Please design the shaft of a servo motor: up to 4.5 N m, 18,480 rpm, both directions. Zero is the rear face of the rear bearing; forward is positive.
- 6001 bearings (12 mm bore) at 0 to 8 and 126 to 134 mm.
- Magnet sleeve, 14 mm bore, at 33 to 113 mm, glued. Two balance rings, 14 mm bore and 4 mm long, touch its ends. All three go on from the rear.
- Resolver rotor, 9.52 mm bore with a 2 mm keyway, at −20 to −4 mm, clamped by an M8 nut 9.2 mm high behind it.
- Seal lip for a 12 mm shaft at 138 to 143 mm.
- Pinion, 8 mm bore, from 151.5 mm, with a 2 × 2 × 20 key centred at 168 mm. Another part bars the bore beyond 187 mm.

The front end runs in grease. 400 a year.

At 18,480 rpm everything must run true, so the shaft is turned from pre-hardened 42CrMo4 and its seats are ground between centres. The seal's track is hardened. Plain ends would give the grinder nothing to hold the shaft by, so each end has a 60° centre, drilled 2 mm and 4.25 mm wide at its mouth. At the rear that stays well inside the M8 thread's 6.5 mm core.

It is 212 mm long and steps up from the rear: M8, 9.5, 12 and 14 mm, then a 16 mm shoulder. Magnet sleeve and rings slide on from behind and stop there. The front of the same shoulder locates the front bearing.

Inside the sleeve, two 8 mm lands at its ends, ground to 13.98 mm, centre it. Between them the shaft is 13.9 mm, which leaves 0.05 mm all round for glue.

The pinion's seat is the weakest place. Its keyseat is 1.2 mm deep, and the 6.8 mm circle left beside it sees 16 × 4.5 / (π × 0.0068³) = 73 MPa, low for this steel. Both keyseats lie on one side, so they are milled in one setting.

The model, in OpenSCAD:

```openscad
// Rotor shaft. Its rear end is at z = 0, 30 mm behind the brief's zero;
// the Z_ sizes count from a point 4 mm behind that end.

$fn = 96;
eps = 0.01;

TIGHT = 0.01;
EDGE = 0.4;
CAP_L = 26;
GASKET_T = 1;
BRACKET_L = 8;
FRAME_L = 128;
MOTOR_FLANGE_L = 11;
Z_FRAME = CAP_L + GASKET_T + BRACKET_L;
Z_MOTOR_FLANGE = Z_FRAME + FRAME_L;
Z_ADAPTER = Z_MOTOR_FLANGE + MOTOR_FLANGE_L;
B6001 = [12, 28, 8, 17.1];
SPIGOT_L = 3;
Z_ROTOR_REAR = Z_FRAME - 1;
Z_ROTOR_FRONT = Z_MOTOR_FLANGE - SPIGOT_L;
STACK_L = 80;
Z_STACK = 67;
MAGNET_BORE = 14;
MAGNET_BOND = 0.1;
MAGNET_SEAT = MAGNET_BORE - 0.02;
MAGNET_LAND = 8;  // two ground lands centre the magnet sleeve; the glue lies between them
BALANCE_L = 4;
RESOLVER_BORE = 9.52;
RESOLVER_L = 16;
Z_RESOLVER = 14;
RESOLVER_KEY_L = 8;
Z_RESOLVER_KEY = 24;
PLUG_Z = 16.5;
PINION_BORE = 8;
PINION_SCREW_Z = 5;
KEY_W = 2;
KEY_L = 20;
KEY_SEAT = 1.2;
Z_KEY = 202;
Z_PINION = Z_ADAPTER + PLUG_Z - PINION_SCREW_Z;
Z_SHAFT = 4;
Z_SHAFT_END = 216;
SHAFT_THREAD = 8;
// a 60-degree centre in each end: the seats are ground between them
CENTRE_D = 2;
CENTRE_MOUTH_D = 4.25;
CENTRE_DEPTH = 4.5;
// [z, diameter from there on]
SHAFT_OUT = [for (s = [
    [Z_SHAFT, SHAFT_THREAD],
    [Z_RESOLVER + 4, RESOLVER_BORE - 0.02],
    [Z_RESOLVER + RESOLVER_L, B6001[0] + TIGHT],
    [Z_ROTOR_REAR + B6001[2], MAGNET_SEAT],
    [Z_STACK + STACK_L + BALANCE_L, 16],
    [Z_ROTOR_FRONT, B6001[0] + TIGHT],
    [Z_PINION, PINION_BORE - 0.02],
    [Z_SHAFT_END, 0]
]) [s[0] - Z_SHAFT, s[1]]];
// [seat diameter, z of the middle, length]
KEYS = [
    [PINION_BORE, Z_KEY, KEY_L],
    [RESOLVER_BORE, Z_RESOLVER_KEY, RESOLVER_KEY_L]
];
GLUE_FROM = Z_STACK + MAGNET_LAND - Z_SHAFT;
GLUE_TO = Z_STACK + STACK_L - MAGNET_LAND - Z_SHAFT;

// The [r, z] corners of a turned outline, with a chamfer on every edge that stands out.
function contour(steps) = [
    for (i = [0 : len(steps) - 1])
        let (
            z = steps[i][0],
            before = i == 0 ? 0 : steps[i - 1][1] / 2,
            after = steps[i][1] / 2,
            c = min(EDGE, abs(after - before) / 2)
        )
        each after > before
            ? [[before, z], [after - c, z], [after, z + c]]
            : [[before, z - c], [before - c, z], [after, z]]
];

// Half section of a centre hole that opens at z = 0 and runs up.
module centre_section() {
    r = CENTRE_D / 2;
    mouth = CENTRE_MOUTH_D / 2;
    polygon([
        [-eps, -eps], [mouth, -eps], [mouth, 0],
        [r, (mouth - r) / tan(30)], [r, CENTRE_DEPTH], [-eps, CENTRE_DEPTH]
    ]);
}

module half_section() {
    difference() {
        polygon(contour(SHAFT_OUT));
        centre_section();
        translate([0, Z_SHAFT_END - Z_SHAFT]) mirror([0, 1]) centre_section();
        translate([(MAGNET_BORE - MAGNET_BOND) / 2, GLUE_FROM])
            square([1, GLUE_TO - GLUE_FROM]);
    }
}

// A round-ended keyway cutter along the axis, its floor at x = 0.
module key_slot(length) {
    rotate([0, 90, 0])
        linear_extrude(KEY_W)
            hull()
                for (s = [-1, 1])
                    translate([s * (length - KEY_W) / 2, 0]) circle(d = KEY_W);
}

module shaft() {
    difference() {
        rotate_extrude() half_section();
        for (k = KEYS)
            translate([k[0] / 2 - KEY_SEAT, 0, k[1] - Z_SHAFT]) key_slot(k[2]);
    }
}

shaft();
```
